In a pipe vise, a steel nut turns against the end of a grey iron arm while it pulls with up to 10 kN. We want a wear piece between the two that stays still on the iron while the nut rubs on it.

On the nut's side, a 29.8 mm neck passes through, and the head bears out to a diameter of 38 mm. On the arm's side, the face is 44 mm across round a 30 mm socket, and has one blind hole, 3.4 mm in diameter and 2 mm deep, with its centre 18.5 mm from the axis. A 6 mm pin across the arm keeps the nut in place by a 6.8 mm groove in its neck; with 2 mm between head and arm, the groove has 0.4 mm of play either way along the axis.

The joint is greased, but grit will get in. Make it cheap: 3,000 a year, and it may be replaced in service.

A flat ring stamped from strip is the cheapest form. C45 can be hardened afterwards, so the grit wears the ring slowly and spares the iron.

The bore is 30.4 mm, 0.3 mm clear of the neck all round. The outside is 44 mm, flush with the arm, so it covers the whole iron face. On the nut's side the contact runs from 30.4 to 38 mm, which is 408 mm², and 10 kN gives about 25 MPa.

To stop it turning, I push a 3 mm dimple out of the strip, 1.2 mm high, to drop into the arm's hole. It comes from the same die, where a separate peg would be one more part to fit. It leaves a recess on the nut's side and nothing standing up to catch. The ring is 2 mm thick throughout, which centres the neck's groove on its pin. Once ring and nut have together worn by 0.4 mm, the pin begins to take the pull, so the ring must be changed before that. A new ring makes up only for the ring's own wear; if most of it is on the nut's face, the nut must be changed too.

The model, in CadQuery:

```python
"""Friction ring."""

import cadquery as cq

NUT_D = 44
RING_T, RING_BORE, DIMPLE_D, DIMPLE_H, DIMPLE_AT = 2, 30.4, 3, 1.2, 18.5

ring = cq.Workplane("XY").circle(NUT_D / 2).circle(RING_BORE / 2).extrude(RING_T)

# half-sheared dimple
dimple = cq.Workplane("XY").center(0, DIMPLE_AT).circle(DIMPLE_D / 2).extrude(DIMPLE_H)
ring = ring.union(dimple.translate((0, 0, RING_T))).cut(dimple)

result = ring
```
